At a robot's elbow the harness splits to two motors and a tool socket. Design the housing for that junction. Heights are from the forearm's machined shelf; x runs along the forearm from the elbow, y across it from its mid-plane.

- Shelf: M5 threads at x ±42, y 29 and -21.5. The screws at y = -21.5 also hold a post each, 15 × 20 mm and 30 high, which stands on the housing's floor and has an M3 thread toward -y for a lid screw, 26 mm up.
- The harness enters from +y by an M32 fitting, 123 mm up, nut 36 mm across flats. The levelling rods swing past beyond y = 90.
- On the back wall, from the bottom: an earth block 10 mm high, a terminal strip 20 high, a board 58 high. Each is 66 wide and fixed 58 apart, the board by two such pairs, 50 apart in height.
- Front: an M16 tool socket, an M12 air union and a 20 × 12 mm cable slot. Rear: one more such slot.
- Opens toward -y for service, with a flat lid held by M3 screws.
- IP65, earthed. 300 a year.

Stacked up the back wall, the two terminal blocks, the board and the harness nut need 146 mm. The box is 104 mm wide and 80 deep, from y = -38 to 42, so the rods pass clear.

It is laser-cut from 1.5 mm DC01 and folded from one blank: the back wall is the middle, and both sides, floor and roof fold up from it. The walls meet at 0.3 mm and are welded at the corners, which closes them against water without sealant in the seams. A die for a cast or moulded box wouldn't pay at 300 a year.

Only the side walls carry lips, 16 mm wide, turned inward for the lid's screws. They leave a mouth of 72 mm, which passes the 66 mm blocks and board. The upper lip holes are 4.2 mm for pressed-in nuts; the lower ones, 3.4 mm, let the screws through to the posts. The back wall has holes for standoffs and an earth stud, so no fixing screw passes through it.

The part in build123d (millimetres):

```python
"""Elbow box."""

import math
from dataclasses import dataclass
from types import SimpleNamespace as Sizes
from build123d import *

CLEAR = {3: 3.4, 4: 4.5, 5: 5.5, 6: 6.6, 8: 9, 10: 11}
SHEET, BEND_R = 1.5, 1
SEAM_GAP = 0.3  # between the walls, whose corners are TIG welded and dressed before the powder coat; the beads aren't drawn
AIR_D = 12
STANDOFF_D = 4.2
CLINCH_D = 4.2
EBOX_W, EBOX_H, EBOX_Y, EBOX_LIP = 104, 146, (-38, 42), 16
LID_SCREW_IN, LID_SCREW_Z = 10, (26, 124)
BOX_POST_HOLE = 15
EBOX_FEET = [(side * (EBOX_W / 2 - LID_SCREW_IN), y) for y in (EBOX_Y[1] - 13, EBOX_Y[0] + SHEET + BOX_POST_HOLE) for side in (-1, 1)]
EBOX_ENTRY_Z, EBOX_REAR_Z, EBOX_FRONT_Z, EBOX_SOCKET_Z, EBOX_AIR_Z, EBOX_SOCKET_D = 123, 58, 22, 96, 50, 16
EBOX_FITTING_Y = 2
JUNCTION_HOLES = (58, 50)
JUNCTION_Z = 70
STRIP_Z = 29
STRIP_PITCH = 58
EARTH_BLOCK_Z = 12
EBOX_EARTH_AT = (-32, 108)
LEAD_ENTRY = Sizes(hole=(20, 12), ways=((-3.5, 6), (3.5, 5)))
ARM_GLAND = Sizes(thread=32, bore=26, body=36, length=26, conduit=34, socket=18, nut=36)  # NW29


def corners_of(size):
    return [(u * size[0] / 2, v * size[1] / 2) for u, v in ((-1, -1), (1, -1), (1, 1), (-1, 1))]


def top(z, x=0, y=0):
    return Plane((x, y, z), (1, 0, 0), (0, 0, 1))


def outline(corners, radius=0, rounds=()):
    """A polygon with all corners rounded, or those in rounds: (corner's index, radius)."""
    area = sum(a[0] * b[1] - a[1] * b[0] for a, b in zip(corners, [*corners[1:], corners[0]]))
    with BuildSketch() as shape:
        Polygon(*(corners if area > 0 else corners[::-1]), align=None)
        if radius:
            fillet(shape.vertices(), radius)
        for index, r in rounds:
            fillet(shape.vertices().sort_by_distance((*corners[index], 0))[0], r)
    return shape.sketch


def discs(d, points=((0, 0),)):
    with BuildSketch() as shape:
        with Locations(*points):
            Circle(d / 2)
    return shape.sketch


def prism(sketch, plane, length, taper=0, edge=0, mode=Mode.ADD):
    """Extrudes the sketch from the plane along its normal, with draft and a rounded far edge."""
    way = Vector(0, 0, math.copysign(1, length))
    with BuildPart() as solid:
        extrude(sketch, abs(length), way)
        if taper:
            draft(solid.faces().sort_by(Axis.Z)[1:-1], Plane((0, 0, 0), z_dir=way), taper)
        if edge:
            fillet(solid.faces().sort_by(Axis((0, 0, 0), way))[-1].edges(), edge)
    return add(plane * solid.part, mode=mode)


def opening(at, size):
    """A round hole, or a slot of (x, y) overall."""
    if not isinstance(size, tuple):
        return discs(size, [at])
    with BuildSketch() as shape:
        with Locations(at):
            SlotOverall(max(size), min(size), 90 * (size[1] > size[0]))
    return shape.sketch


def pierced(sketch, openings):
    with BuildSketch() as blank:
        add(sketch)
        for at, size in openings:
            add(opening(at, size), mode=Mode.SUBTRACT)
    return blank.sketch


GLAND_HOLE = ARM_GLAND.thread + 0.5


@dataclass(frozen=True)
class Wall:
    """A wall folded up from edge number `edge` of a sheet's flat middle. lip: a second fold, inward if positive, else outward.
    Openings are ((along from the wall's middle, up), size); lip holes are ((along, in from the wall's outside), diameter)."""

    edge: int
    height: float
    openings: tuple = ()
    lip: float = 0
    lip_holes: tuple = ()


FOLD = SHEET + BEND_R


def wings(middle, edge, r):
    """How far a wall runs on past the start and the end of its bend, to meet its neighbours at a welded corner."""
    a, b, c, d = (Vector(*middle[(edge + k) % len(middle)]) for k in range(-1, 3))
    halves = [math.radians(u.get_angle(v)) / 2 for u, v in ((b - a, c - b), (c - b, d - c))]
    return [(r * math.sin(half) - SEAM_GAP / 2) / math.cos(half) for half in halves]


def folded(middle, openings, walls, t=SHEET, r=BEND_R, welded=False):
    fold = t + r
    with BuildPart() as piece:
        prism(pierced(outline(middle), openings), top(0), t)
        for wall in walls:
            a, b = Vector(*middle[wall.edge]), Vector(*middle[(wall.edge + 1) % len(middle)])
            along, h = (b - a).normalized(), wall.height
            out = along.cross(Vector(0, 0, 1))
            if wall.lip > 0:
                end, rounds = [(fold, h), (fold - wall.lip, h), (fold - wall.lip, h - t), (r, h - t)], [(2, fold), (5, r)]
            elif wall.lip < 0:
                end, rounds = [(fold, h - t), (fold - wall.lip, h - t), (fold - wall.lip, h), (r, h)], [(2, r), (5, fold)]
            else:
                end, rounds = [(fold, h), (r, h)], []
            section = outline([(-1, 0), (fold, 0), *end, (r, t), (-1, t)], rounds=[(1, fold), (2 + len(end), r), *rounds])
            prism(section, Plane(b, out, -along), (b - a).length)
            if welded:
                before, after = wings(middle, wall.edge, r)
                prism(outline([(r, fold), (fold, fold), *end], rounds=rounds), Plane(b + along * after, out, -along), before + (b - a).length + after)
            face = Plane((a + b) / 2 + out * fold, along, out)
            for at, size in wall.openings:
                prism(opening(at, size), face, -t, mode=Mode.SUBTRACT)
            for at, d in wall.lip_holes:
                prism(opening(at, d), Plane(face.origin + Vector(0, 0, h), along, (0, 0, 1)), -t, mode=Mode.SUBTRACT)
    return piece.part


EBOX_DEPTH = EBOX_Y[1] - EBOX_Y[0]
JUNCTION_POINTS = [(u, JUNCTION_Z + v) for u, v in corners_of(JUNCTION_HOLES)]
STRIP_POINTS = [(side * STRIP_PITCH / 2, z) for z in (STRIP_Z, EARTH_BLOCK_Z) for side in (-1, 1)]
EBOX_MIDDLE = [(FOLD - EBOX_W / 2, FOLD), (EBOX_W / 2 - FOLD, FOLD), (EBOX_W / 2 - FOLD, EBOX_H - FOLD), (FOLD - EBOX_W / 2, EBOX_H - FOLD)]


def elbow_box_sheet():
    """The box lies on its back wall: its own y is up from the forearm's shelf, and its z runs from the brief's y = 42 toward -y."""
    mid, deep, ways = EBOX_H / 2, EBOX_Y[1] - EBOX_FITTING_Y, LEAD_ENTRY.hole[::-1]
    nuts = [[((way * (z - mid), LID_SCREW_IN), d) for z, d in zip(LID_SCREW_Z, (CLEAR[3], CLINCH_D))] for way in (1, -1)]
    front = [((EBOX_SOCKET_Z - mid, deep), EBOX_SOCKET_D + 0.4), ((EBOX_AIR_Z - mid, deep), AIR_D + 0.4), ((EBOX_FRONT_Z - mid, deep), ways)]
    walls = [Wall(1, EBOX_DEPTH, front, EBOX_LIP, nuts[0]), Wall(3, EBOX_DEPTH, [((mid - EBOX_REAR_Z, deep), ways)], EBOX_LIP, nuts[1]),
             Wall(0, EBOX_DEPTH, [((x, EBOX_Y[1] - y), CLEAR[5]) for x, y in EBOX_FEET]), Wall(2, EBOX_DEPTH)]
    return EBOX_MIDDLE, [((0, EBOX_ENTRY_Z), GLAND_HOLE), (EBOX_EARTH_AT, 5), *[(at, STANDOFF_D) for at in JUNCTION_POINTS + STRIP_POINTS]], walls


result = folded(*elbow_box_sheet(), welded=True)
```
